- Carries one spray nozzle beside the hood of a robot's washing head. Each side of the hood has one.
- Datum: the hood's upright side face, and the plane in which the nozzle's front shoulder seats.
- The nozzle's axis points forward, 21.5 mm out from the hood.
- The nozzle fitting has a G1/4 thread, 13.16 mm across. It has a 19 mm hexagon in front, and a 19 mm nut, 9 thick, tightens from behind.
- Two M3 threads in the hood's side lie 10 mm behind the seat plane, 4 mm above and below the nozzle's axis.
- Recoil and weight come to about 4 N; crews change tips by hand.
- Sprayed with degreaser.
- 400 a year.

Four newtons would allow far thinner sheet: at 21.5 mm they cause about 4 MPa. I choose 2.5 mm 304 so that the ear stays flat when the nut is tightened and crews push tips in.

The bracket is a small angle, laser cut with one bend. Its foot lies against the hood, 15 mm long and 22 high, with two 3.4 mm holes. The ear reaches out to the nozzle and ends in an 11 mm radius round a 13.5 mm hole. That radius equals half the hexagon's width across its corners, so the fitting seats on metal all round and no corner stands out.

The nut's nearest corner stays about 10 mm from the hood, clear of the screw heads. Above and below the nozzle's axis the shape is the same, so turning the bracket over makes it fit the other side, and one piece serves both. The foot's holes are drilled after bending, to place them from the ear.

The part in build123d (millimetres):

```python
"""Nozzle bracket. Its origin is the outer corner; the ear points to +x and the foot to +y."""

from build123d import *

SIDES = (1, -1)  # above and below the nozzle's axis, which points forward, to -y
CLEAR = {3: 3.4, 4: 4.5, 5: 5.5, 8: 9}  # clearance holes
G_HOLE = 13.5
HOOD_W = 100
FACE_Z = 27.5
NOZZLE_X, NOZZLE_Y, NOZZLE_Z, NOZZLE_T, NOZZLE_R, NOZZLE_FOOT = 71.5, -88, FACE_Z, 2.5, 11, 15
NOZZLE_SCREWS = [(NOZZLE_Y + 10, NOZZLE_Z + k * 4) for k in SIDES]


def outline(corners, plane=Plane.XY):
    """A polygon; a third number rounds that corner."""
    with BuildSketch(plane) as sketch:
        with BuildLine():
            Polyline([c[:2] for c in corners], close=True)
        make_face()
        for x, y, r in (c for c in corners if len(c) > 2):
            fillet(sketch.vertices().sort_by_distance((x, y, 0))[0], r)
    return sketch.sketch


def angle_section(t, r, leg, foot, plane):
    """An L of sheet whose outer corner is the plane's origin."""
    return outline([(0, 0, r + t), (foot, 0), (foot, t), (t, t, r), (t, leg), (0, leg)], plane)


reach = NOZZLE_X - HOOD_W / 2
with BuildPart() as bracket:
    extrude(angle_section(NOZZLE_T, NOZZLE_T, NOZZLE_FOOT, reach, Plane.XY), NOZZLE_R, both=True)
    fillet(bracket.edges().filter_by(Axis.X).group_by(Axis.Y)[-1], 2)
    with BuildSketch(Plane.XZ):
        with Locations((reach, 0)):
            Circle(NOZZLE_R)
    extrude(amount=-NOZZLE_T)
    with Locations(Plane.XZ), Locations((reach, 0)):
        Hole(G_HOLE / 2)
    with Locations(Plane.YZ), Locations(*[(y - NOZZLE_Y, z - NOZZLE_Z) for y, z in NOZZLE_SCREWS]):
        Hole(CLEAR[3] / 2)

result = bracket.part
```
